A two-wheel robot of about 0.7 kg needs 40,000 tyres a year to grip smooth floors, tables and printed mats. The rolling diameter is 65 mm. Each tyre sits on a plastic rim whose seat is 51.4 mm in diameter and 12.2 mm wide, between two flanges 54 mm in diameter and 1.4 mm thick, all centred on the wheel's middle plane. Fixed screw heads begin 8.6 mm inboard of that plane. The tyre carries 2.3 N and must pass 0.13 N·m to the rim when the motor stalls. The robot often turns on the spot. Buyers fit the tyre by hand, without tools or glue.

Grip and a fit without glue both ask for soft rubber, so I use natural rubber, compression moulded. The tyre is hollow, with a 2 mm tread wall and 1.8 mm sidewalls, which saves rubber and lets it give under only 2.3 N.

The beads have a 50.4 mm bore and sit between the flanges; the lips, at 53 mm, close round them. Both are stretched 2%. Going over a flange stretches the beads 7%, which hands can do. I estimate slip on the rim at over twice the stall torque, to be tested.

The width is 15 mm, which keeps the tyre 1.1 mm outboard of the screw heads. The tread is crowned by 0.9 mm, so the middle carries most of the load and scrubs less in a turn on the spot.

Two tread halves part at the middle, in a shallow groove that keeps the flash below the running surface. The hollow needs a core ring, and the beads stretch 21% to come off it.

CAD program (build123d, mm):

```python
"""Tyre."""

import math
from build123d import *

WHEEL_D = 65
TYRE_W = 15
CROWN = 0.9
TYRE_WALL, SIDEWALL = 2, 1.8  # hollow inside
SHOULDER_R, HOLLOW_R = 0.5, 1
TYRE_GRIP = 0.5  # beads and lips alike are 2% under the rim's seat and flanges
LIP_SET = 0.2  # the lip lies this far behind the flange's face
BEAD_W, BEAD_H, BEAD_RISE = 2.2, 1.4, 2  # the bead, and its slope up to the sidewall
TREAD_BLOCKS = 28
TREAD_DEPTH = 0.7
TREAD_SLOPE = 9
RING_GROOVE_Z, RING_GROOVE_W = 2.8, 0.6
CENTRE_GROOVE_W, CENTRE_GROOVE_DEPTH = 0.8, 0.3
CROSS_GROOVE = [(1.1, 0.3), (1.1, 0.8), (2.6, 0.5), (8.5, 0.6), (8.5, -0.6), (2.6, -0.4)]  # across, along
BLOCK_GROOVE_Z, BLOCK_GROOVE_L, BLOCK_GROOVE_W = 4.3, 3.8, 0.7
RIM_D = 54
FLANGE_T = 1.4
SEAT_R = 25.7  # under the tyre
RIM_BLEND = 0.5
SIDES = (1, -1)  # towards +z and -z from the tyre's middle plane


def slope(degrees):
    return math.tan(math.radians(degrees))


def corners_near(sketch, *points):
    return [sketch.vertices().sort_by_distance((*p, 0))[0] for p in points]


TREAD_R = (CROWN**2 + (TYRE_W / 2) ** 2) / (2 * CROWN)


def tread_radius(z):
    return WHEEL_D / 2 - TREAD_R + math.sqrt(TREAD_R**2 - z**2)


def tyre_section():
    """The tyre's section in radius and z: a hollow shell whose beads sit behind the rim's flanges, and whose lips close round them."""
    side, bead, inner = TYRE_W / 2, TYRE_W / 2 - FLANGE_T, TYRE_W / 2 - SIDEWALL
    seat, lip = SEAT_R - TYRE_GRIP, RIM_D / 2 - TYRE_GRIP
    shoulder, hollow = (tread_radius(side), side), (tread_radius(inner) - TYRE_WALL, inner)
    bead_line = [(lip, bead), (seat, bead), (seat, bead - BEAD_W), (seat + BEAD_H, bead - BEAD_W), (seat + BEAD_H + BEAD_RISE, inner)]
    with BuildSketch() as section:
        with BuildLine():
            ThreePointArc(*[(tread_radius(z), z) for z in (-side, 0, side)])
            ThreePointArc(*[(tread_radius(z) - TYRE_WALL, z) for z in (-inner, 0, inner)])
            for s in SIDES:
                Polyline([(r, s * z) for r, z in [shoulder, (lip, side - LIP_SET), *bead_line, hollow]])
        make_face()
        for corners, radius in (([shoulder], SHOULDER_R), (bead_line, RIM_BLEND), ([hollow], HOLLOW_R)):
            fillet(corners_near(section, *[(r, s * z) for r, z in corners for s in SIDES]), radius)
    return section.sketch


def tread_grooves(side):
    """The cross groove and the U-shaped groove of one shoulder block."""
    pitch_angle = 360 / TREAD_BLOCKS
    floor = Plane((tread_radius(BLOCK_GROOVE_Z) - TREAD_DEPTH - 0.1, 0, side * BLOCK_GROOVE_Z), x_dir=(-slope(TREAD_SLOPE), 0, side), z_dir=(1, 0, side * slope(TREAD_SLOPE)))
    with BuildPart() as grooves:
        with BuildSketch(floor):
            Polygon(*[(z - BLOCK_GROOVE_Z, side * along) for z, along in CROSS_GROOVE[::-side]], align=None)
        extrude(amount=2 * TREAD_DEPTH + 1)
        with BuildSketch(Rot(Z=pitch_angle / 2) * floor.location):
            with Locations((TYRE_W / 4, 0)):
                RectangleRounded(TYRE_W / 2, BLOCK_GROOVE_L, BLOCK_GROOVE_W)
            with Locations((TYRE_W / 4 + BLOCK_GROOVE_W, 0)):
                Rectangle(TYRE_W / 2, BLOCK_GROOVE_L - 2 * BLOCK_GROOVE_W, mode=Mode.SUBTRACT)
        extrude(amount=2 * TREAD_DEPTH + 1)
    return grooves.part


with BuildPart() as tyre:
    with BuildSketch(Plane.XZ):
        add(tyre_section())
        with Locations([(tread_radius(RING_GROOVE_Z), s * RING_GROOVE_Z) for s in SIDES]):
            Rectangle(2 * TREAD_DEPTH - 0.3, RING_GROOVE_W, mode=Mode.SUBTRACT)
        with Locations((WHEEL_D / 2, 0)):
            Rectangle(2 * CENTRE_GROOVE_DEPTH, CENTRE_GROOVE_W, mode=Mode.SUBTRACT)
    revolve(axis=Axis.Z)
    block = [groove for side in SIDES for groove in tread_grooves(side).solids()]
    with PolarLocations(0, TREAD_BLOCKS):
        add(block, mode=Mode.SUBTRACT)

result = tyre.part
```
